We need the fixed base of a welding robot, 600 a year. Datum: floor and turning axis.

- **Floor:** four M16 bolts on a 260 mm square; two 10 mm pins, 143 mm either side of the axis.
- **Reducer:** its fixed carrier, 168 mm across, stands on a face 178 high and takes twelve M10 screws from below on a 140 circle. A 60 mm cable tube sits on the axis, its collar 173 high.
- **Column:** turns with the reducer's case, up to 229 mm across from 183 high and 300 mm across from 258. The case's screw heads, in a ring from 188 to 220 mm across, hang to 180.
- **Oil:** leaves the carrier's lower face 48 mm from the axis, at 135° where the back is 90°, and must drain to the outside.
- **Earth and zero:** one M6 earth screw outside, one in the socket housing. A gauge pin comes down at the back, 186 mm from the axis, to find the zero mark.
- **Cables:** a 238 mm table enters from below and turns 18 high. The coil above needs 255 mm across, from 30 to 150 high.
- **Sockets:** a 186 × 112 panel at the back, 180 from the axis, centred 82 high.
- **Stop:** a lug, 38 wide over its buffers, swings at 180 mm radius. The buffers are 238 to 260 high; the lug itself hangs to 236. Catch it at the back just past 170° each way, with 6.8 kN.

The arm tilts the base with up to 2,000 N·m. Outline at most 420 × 350. Spatter, dust.

The base is a drum with a deck across it: cables below, reducer above. Ductile iron suits it, since it never moves and should be stiff. Sand casting gives both rooms and the socket housing in one piece.

The wall is about 12 mm. The room below is 270 to 275 mm across, with a 246 mm mouth that lets the 238 mm table in. The deck is 22 mm thick under the reducer. Tilt loads its worst screw with 2 × 2,000 / (12 × 0.07) = 4.8 kN, which an M10 carries easily. When it tilts over a corner, the worst floor bolt takes 2,000 / 0.368 = 5.4 kN.

The heads of the deck's M10 screws are 10 mm high. On plain spot faces 2 mm deep, at 158, they would hang to 148, 2 mm into the coil's room. So their seats are sunk 4 mm into the deck, to 160 high, and the heads end at 150. That leaves 18 mm of deck above them, and the 35 mm long screws reach 17 mm into the carrier.

The foot is 307 mm square and stands on four corner pads, so only these are faced to meet the floor. The stop is a 21 mm wide fin on a broader shelf, which braces it just below where the lug strikes. Six M5 threads hold the panel, and a recess underneath takes a floor cover.

The model, in build123d:

```python
"""Base."""

import math
from collections import namedtuple
from functools import cache
from build123d import *

MASTER = {"A1": 0, "A2": -31, "A3": 95}  # where a gauge pin passes the axis's bush and drops into its zero mark
STOCK, DRAFT, LEAD_IN = 3, 1, 0.5  # on machined faces of castings; degrees; at the mouth of each seat
PITCH = {3: 0.5, 4: 0.7, 5: 0.8, 6: 1, 8: 1.25, 10: 1.5}
CLEAR = {3: 3.4, 4: 4.5, 5: 5.5, 6: 6.6, 8: 9, 10: 11}
SINK = {3: 6.2, 4: 7.8, 5: 9.5, 6: 11.2, 8: 14, 10: 18}
THIN = 1.9
PLATE = 4.76
GLAND_H = 1.6
FOOT_W, FOOT_H, FOOT_R, FOOT_PAD, FOOT_RELIEF = 307, 21, 22, 62, 3
BOLT_SPAN, BOLT_D, BOLT_SPOT, BOLT_SEAT = 260, 18, 34, 19  # for M16
PIN_Y, PIN_D, PIN_DEPTH = 143, 10, 12  # two locating pins
BASE_H, DECK_LOW, A1_OUT_Z = 256, 158, 178
DECK_SEAT = 160  # of the deck's screws: their heads, 10 high, stay above the coil's room
BASE_DRUM = [(0, FOOT_RELIEF), (306, FOOT_RELIEF), (306, 20), (299, 26, -8), (292, 231, -2), (297, 234, -2), (297, BASE_H + STOCK), (0, BASE_H + STOCK)]
BASE_CELLAR = [(0, -5), (246, -5), (246, 22, -4), (275, 27, -8), (270, DECK_LOW + 2, -8), (180, DECK_LOW + 2), (170, DECK_LOW - 2), (0, DECK_LOW - 2)]
BASE_WELL = [(0, 181), (180, 181), (181, 174, -3), (268, 174, -10), (268, 230), (272, 236), (272, 270), (0, 270)]  # it widens with the rim, so the wall stays even
SOLE_D, SOLE_Z = 272, 10  # the recess of the cover below the cable table
PANEL_Y, PANEL_Z, PANEL_W, PANEL_H, PANEL_RIM = 180, 82, 186, 112, 16  # connector housing
FIN, FIN_SHELF, FIN_Y = (21, 40, 234), (76, 26, 220), 192  # A1 stop and the shelf that it stands on: width, height, middle
DRAIN_ANGLE, DRAIN_R, DRAIN_Z, DRAIN_RIB, DRAIN_WAY, DRAIN_RING = 135, (48, 145), 166, 22, 6, 12  # A1's oil leaves through the reducer's carrier and the deck
WEEP_D, WEEP_Y, WEEP_Z, WEEP_L = 6, 20, 176, 26  # beside the drain plug; it lets water and leaked oil out of the well round the reducer
TUBE_D = 60
TUBE_COLLAR = 72
TUBE_SEAT = 173
Cycloid = namedtuple("Cycloid", "case length spigot depth carrier face bore ratio")
A1_UNIT = Cycloid(222, 46, 182, 8, 168, 58, 71, 32.5)
GAUGE_LUG = [(-186, 0, 14), (-130, -22, 4), (-130, 22, 4)]
LOCK_WASHER = (6.4, 11, 0.7)  # DIN 6798 A
ZERO_MARK = (3, 1.5)  # drilled points that a gauge finds when an axis is zeroed
OIL_PLUG = (10, 1, 8, 14, 3)  # DIN 908 M10 x 1: thread, pitch, length, collar, its height
X, Y, Z = Vector(1, 0, 0), Vector(0, 1, 0), Vector(0, 0, 1)
UP = (Align.CENTER, Align.CENTER, Align.MIN)
CUT = Mode.SUBTRACT


def at(point, way=Z, across=None):
    """A place at point, with its z along way and its x along across."""
    return Plane(point, across or (Y if abs(Vector(way).X) > 0.99 else X - Vector(way) * Vector(way).X), way).location


def polar(r, angle):
    return r * math.cos(math.radians(angle)), r * math.sin(math.radians(angle))


def circle_of(place, d, count, z=0, start=0, skip=()):
    """Places evenly spaced on a circle of diameter d."""
    return [place * Pos(*polar(d / 2, start + 360 * k / count), z) for k in range(count) if k not in skip]


ACROSS = at((0, 0, 0), -Y)
BASE = Location()
PANEL_AT, SOLE_AT = at((0, PANEL_Y, PANEL_Z), Y, -X), at((0, 0, SOLE_Z), -Z)
DRAIN_PLUG, DRAIN_AT = Rot(0, 0, DRAIN_ANGLE) * at((DRAIN_R[1], 0, DRAIN_Z), X), Rot(0, 0, DRAIN_ANGLE) * Pos(DRAIN_R[0], 0, A1_OUT_Z)
DRAIN_L = DRAIN_R[1] - DRAIN_R[0] + DRAIN_WAY / 2
WEEP_AT = Rot(0, 0, DRAIN_ANGLE) * at((DRAIN_R[1], WEEP_Y, WEEP_Z), X)
BASE_MARKS = [Rot(0, 0, MASTER["A1"]) * Pos(0, -GAUGE_LUG[0][0], FIN[2] + FIN[1] / 2 - 0.8)]
Screws = namedtuple("Screws", "m length grip spots")
PANEL_SCREWS = Screws(5, 12, PLATE, [PANEL_AT * Pos(i * (PANEL_W - PANEL_RIM) / 2, j * (PANEL_H - PANEL_RIM) / 2, PLATE) for i in (-1, 0, 1) for j in (-1, 1)])
EARTH_POINTS = [at((0, -149, 32), -Y), at((66, PANEL_Y - 20, 53), Y)]
EARTH_SCREWS = Screws(6, 12, LOCK_WASHER[2], [place * Pos(0, 0, LOCK_WASHER[2]) for place in EARTH_POINTS])
SOLE_SCREWS = Screws(4, 10, THIN, circle_of(SOLE_AT, SOLE_D - 14, 6, THIN))
A1_OUT_SCREWS = Screws(10, 35, A1_OUT_Z - DECK_SEAT, circle_of(at((0, 0, DECK_SEAT), -Z), 140, 12))


def half_section(corners):
    """The face in the XZ plane that a round piece is revolved from."""
    points, edges, ends = [Vector(c[0] / 2, 0, c[1]) for c in corners], [], []
    for k, (corner, p) in enumerate(zip(corners, points)):
        size = corner[2] if len(corner) > 2 else 0
        back, on = (points[k - 1] - p).normalized(), (points[(k + 1) % len(points)] - p).normalized()
        half = math.radians(back.get_angle(on)) / 2
        leg = size if size >= 0 else -size / math.tan(half)
        ends.append((p + back * leg, p + on * leg))
        if size > 0:
            edges.append(Edge.make_line(*ends[-1]))
        elif size < 0:
            edges.append(Edge.make_three_point_arc(ends[-1][0], p + (back + on).normalized() * (size - size / math.sin(half)), ends[-1][1]))
    edges += [Edge.make_line(ends[k - 1][1], ends[k][0]) for k in range(len(ends))]
    return Face(Wire.combine(edges)[0])


def turned(corners, place=BASE):
    return place * Solid.revolve(half_section(corners), 360, Axis.Z)


def rod(d, z0, z1, place=BASE):
    return place * Solid.make_cylinder(d / 2, abs(z1 - z0), Plane.XY.offset(min(z0, z1)))


def seat(d, depth, place):
    """A bore that goes down from the face at place, with its lead-in."""
    return turned([(0, -depth), (d, -depth), (d, -LEAD_IN), (d + 2 * LEAD_IN, 0), (d + 2 * LEAD_IN, STOCK + 1), (0, STOCK + 1)], place)


def outline(circles, inset=0):
    """The face in the XY plane inside a taut line round the circles."""
    rings, lines = [(Vector(x, y), r - inset) for x, y, r in circles], []
    for (a, ra), (b, rb) in zip(rings, rings[1:] + rings[:1]):
        turn = math.atan2((b - a).Y, (b - a).X) - math.asin((rb - ra) / (b - a).length)
        out = Vector(math.sin(turn), -math.cos(turn))
        lines.append(Edge.make_line(a + out * ra, b + out * rb))
    arcs = [Edge.make_tangent_arc(line @ 1, line % 1, after @ 0) for line, after in zip(lines, lines[1:] + lines[:1])]
    return Face(Wire([edge for pair in zip(lines, arcs) for edge in pair]))


def oblong(length, width, r, x=0, y=0):
    return [(x + i * (length / 2 - r), y + j * (width / 2 - r), r) for i, j in ((-1, -1), (1, -1), (1, 1), (-1, 1))]


def slab(circles, z0, z1, place=BASE, draft=0, edge=0, inset=0):
    """An outline drawn out from z0 to z1, narrowing by the draft, its far edge rounded."""
    face = Pos(0, 0, z0) * outline(circles, inset)
    solid = Solid.extrude_taper(face, Z * abs(z1 - z0), draft) if draft else Solid.extrude(face, Z * abs(z1 - z0))
    if edge:
        solid = solid.fillet(edge, solid.faces().sort_by(Axis.Z)[-1].edges())
    return place * (solid if z1 > z0 else solid.mirror(Plane.XY.offset(z0)))


def tapped_hole(m, depth, place, pitch=None, drilled=None):
    """A blind thread under the face at place, with its core hole and the drill's point."""
    pitch = pitch or PITCH[m]
    core = round(m - pitch + 0.001, 1)
    end = drilled or depth + 2 * pitch
    return turned([(0, 0), (m, 0), (m, -depth), (core, -depth), (core, -end), (0, -end - core / 2 * math.tan(math.radians(20)))], place)


def zero_marks(places):
    return [rod(ZERO_MARK[0], -ZERO_MARK[1], 1, place) for place in places]


def oil_port(place, drilled):
    return [tapped_hole(OIL_PLUG[0], OIL_PLUG[2] + 2, place, OIL_PLUG[1], drilled), rod(OIL_PLUG[3] + 2, 0, 4, place)]


def thread_depth(screws):
    return screws.length - screws.grip + 2 * PITCH[screws.m]


def tapped(screws, through=0):
    """The threads that the screws go into: blind, or through so much."""
    mouths = [spot * Pos(0, 0, -screws.grip) for spot in screws.spots]
    return [rod(screws.m, -through, 0, mouth) if through else tapped_hole(screws.m, thread_depth(screws), mouth) for mouth in mouths]


def cleared(screws, sunk=0):
    """The holes that the screws pass, counterbored if their heads are sunk."""
    d, low = CLEAR[screws.m], -screws.grip - 0.01
    return [turned([(0, low), (d, low), (d, 0), (SINK[screws.m], 0), (SINK[screws.m], sunk), (0, sunk)], spot) if sunk else rod(d, low, 0.01, spot) for spot in screws.spots]


@cache
def base_casting():
    with BuildPart() as base:
        revolve(half_section(BASE_DRUM), Axis.Z)
        add(slab(oblong(FOOT_W, FOOT_W, FOOT_R), FOOT_RELIEF, FOOT_H, draft=DRAFT, edge=3))
        with GridLocations(FOOT_W - FOOT_PAD, FOOT_W - FOOT_PAD, 2, 2):
            add(slab(oblong(FOOT_PAD, FOOT_PAD, FOOT_R), FOOT_RELIEF, -STOCK, draft=3))
        with Locations((0, 0, BOLT_SEAT)), GridLocations(BOLT_SPAN, BOLT_SPAN, 2, 2):
            Cylinder(BOLT_SPOT / 2, FOOT_H, align=UP, mode=CUT)
        add(slab(oblong(PANEL_W, PANEL_H, 10), -80, STOCK, PANEL_AT, DRAFT, inset=-1.5))
        add([slab(oblong(width, height, 4, y=z), -128, -FIN_Y - reach, ACROSS, DRAFT, 2) for (width, height, z), reach in ((FIN, 0), (FIN_SHELF, 3))])
        revolve(half_section(BASE_CELLAR), Axis.Z, mode=CUT)
        revolve(half_section(BASE_WELL), Axis.Z, mode=CUT)
        add(slab(oblong(PANEL_W - 2 * PANEL_RIM, PANEL_H - 2 * PANEL_RIM, 8), -90, 10, PANEL_AT), mode=CUT)
        add([rod(16, -19, -2, EARTH_POINTS[0]), slab(oblong(24, 24, 8, 4, 4), -22, 2, EARTH_POINTS[1]), rod(DRAIN_RIB, -DRAIN_L - 7, -2, DRAIN_PLUG)])
        add(rod(TUBE_D - 2 * STOCK, 0, BASE_H), mode=CUT)
    return base.part


with BuildPart() as base:
    add(base_casting())
    split(bisect_by=Plane.XY, keep=Keep.TOP)
    split(bisect_by=Plane.XY.offset(BASE_H), keep=Keep.BOTTOM)
    add(slab(oblong(PANEL_W + 4, PANEL_H + 4, 10), 0, 5, PANEL_AT), mode=CUT)
    add(seat(A1_UNIT.carrier, 3, Pos(0, 0, A1_OUT_Z + 3)), mode=CUT)
    add(rod(TUBE_COLLAR, TUBE_SEAT, BASE_H), mode=CUT)
    add(seat(TUBE_D, 30, Pos(0, 0, TUBE_SEAT)), mode=CUT)
    with Locations((0, 0, FOOT_H)), GridLocations(BOLT_SPAN, BOLT_SPAN, 2, 2):
        Hole(BOLT_D / 2)
    add([rod(PIN_D, 0, FOOT_RELIEF + PIN_DEPTH, Pos(0, s * PIN_Y, 0)) for s in (-1, 1)], mode=CUT)
    add([rod(SOLE_D, 0, SOLE_Z), *tapped(SOLE_SCREWS)], mode=CUT)
    add([rod(14, 0, 6, EARTH_POINTS[0]), rod(20, 0, 6, EARTH_POINTS[1])], mode=CUT)
    add([*oil_port(DRAIN_PLUG, DRAIN_L), rod(DRAIN_WAY, DRAIN_Z - A1_OUT_Z, 0, DRAIN_AT), rod(DRAIN_RING, -GLAND_H, 0, DRAIN_AT)], mode=CUT)
    add(rod(WEEP_D, -WEEP_L, STOCK, WEEP_AT), mode=CUT)
    add(cleared(A1_OUT_SCREWS, 5) + tapped(PANEL_SCREWS) + tapped(EARTH_SCREWS) + zero_marks(BASE_MARKS), mode=CUT)

result = base.part
```
